Carrier for an optical encoder at the rear of a motor. Datum: the bracket's encoder face, heights rearward; angles as seen from the rear.
- Bracket: round pilot 42.6 mm, 1 mm high up to the datum; M2.5 threads at radius 19 and 40°, 140°, 270°.
- Round board, 44.2 mm, at 11.4 mm on the same screws, with an 8 mm hole in the middle where the hub screw's 5.5 mm head turns. Its height sets the detector's gap, so it must hold within 0.05 mm.
- Glass disc, 26 mm, turning between 8.95 and 9.95 mm on a 13 mm hub; dust must stay off it. A sealed cover goes over the whole encoder.
- LED at radius 11 and 180°: can 4.7 mm, flange 5.4 mm with its top at 3.9 mm. Its legs, 2.54 apart, pass outside the disc at radius 16.5 and are soldered to the board.
- Screw heads, 5.6 mm, up to 4.1 mm high at radius 17.5 and 90°, 210°, 330°. They hold a bearing retainer, up to 1.65 mm high, that reaches radius 15, and 20.8 at each screw.
- Wires lie outside radius 23.3.
- Up to 100 °C; 100,000 a year.

Height and LED position have to stay put on a hot motor, and PPS-GF40 creeps and swells little. One moulding makes dust ring, board posts and LED arm together.

The ring is 46 mm outside with a wall of about 1.5 to 1.7 mm, and the board closes its top but for the hole in its middle. There a gap of 1.25 mm stays open round the screw's head, so the sealed cover has to keep outside dust off the disc, and the room under it must be clean when it is closed. A skirt of 0.9 mm drops over the pilot with 0.1 mm of play and stops short of the bracket, so that the base stands only on its three posts. They are 5.8 mm thick with 2.9 mm holes.

The LED's flange seats at 3.9 mm under a holder of 7.4 mm with a 4.8 mm hole. Two ribs, 1.1 mm thick and 3.6 apart, tie it to the ring, and the legs rise between them. The holder ends 1.85 mm below the disc and clears the hub by 0.8 mm. The mould parts in the plane of the LED's seat, and ring, posts and arm draft away from there.

The model, in build123d:

```python
"""Encoder base. Dust ring with three posts for the board and an arm that holds the LED under the disc."""

import math
from build123d import *

MOULD_DRAFT = 1
M25_CLEAR = 2.9
ENCODER_PILOT_D = 42.6
TRACK_R = 11
BASE_D, BASE_H, BASE_SKIRT, BASE_PLAY, BASE_BOSS_D = 46, 11.4, 0.9, 0.1, 5.8
BASE_SCREW_R, BASE_ANGLES = 19, (40, 140, 270)
LED_SEAT, LED_HOLDER_H, LED_HOLDER_D, LED_HOLE_D, LED_RIB_GAP, LED_RIB_T = 3.9, 3.2, 7.4, 4.8, 3.6, 1.1


def polar(radius, angle):
    return radius * math.cos(math.radians(angle)), radius * math.sin(math.radians(angle))


def tan(angle):
    return math.tan(math.radians(angle))


BASE_SCREWS = [polar(BASE_SCREW_R, a) for a in BASE_ANGLES]


def turned(points):
    """A half section through (radius, z), to be revolved about z."""
    with BuildSketch(Plane.XZ) as section:
        with BuildLine():
            Polyline(*points, close=True)
        make_face()
    return section.sketch


parting, bore = Plane.XY.offset(LED_SEAT), ENCODER_PILOT_D + BASE_PLAY - 2 * LED_SEAT * tan(MOULD_DRAFT)
with BuildPart() as base:
    for high, sign in ((BASE_H - LED_SEAT, 1), (LED_SEAT + BASE_SKIRT, -1)):
        lean, end = high * tan(MOULD_DRAFT), LED_SEAT + sign * high
        revolve(turned([(bore / 2, LED_SEAT), (BASE_D / 2, LED_SEAT), (BASE_D / 2 - lean, end), (bore / 2 + lean, end)]), Axis.Z)
    for high in (BASE_H - LED_SEAT, -LED_SEAT):
        with BuildSketch(parting), Locations(*BASE_SCREWS):
            Circle(BASE_BOSS_D / 2)
        extrude(amount=high, taper=MOULD_DRAFT)
        with BuildSketch(parting), Locations(*BASE_SCREWS):
            Circle(M25_CLEAR / 2)
        extrude(amount=high, taper=-MOULD_DRAFT / 2, mode=Mode.SUBTRACT)
    with BuildSketch(parting):
        with Locations((-TRACK_R, 0)):
            Circle(LED_HOLDER_D / 2)
            Rectangle(bore / 2 + LED_RIB_T / 2 - TRACK_R, LED_RIB_GAP + 2 * LED_RIB_T, align=(Align.MAX, Align.CENTER))
        with Locations((-TRACK_R - LED_HOLDER_D / 2, 0)):
            Rectangle(BASE_D, LED_RIB_GAP, align=(Align.MAX, Align.CENTER), mode=Mode.SUBTRACT)
    extrude(amount=LED_HOLDER_H, taper=MOULD_DRAFT)
    with Locations((-TRACK_R, 0)):
        Hole(LED_HOLE_D / 2)

result = base.part
```
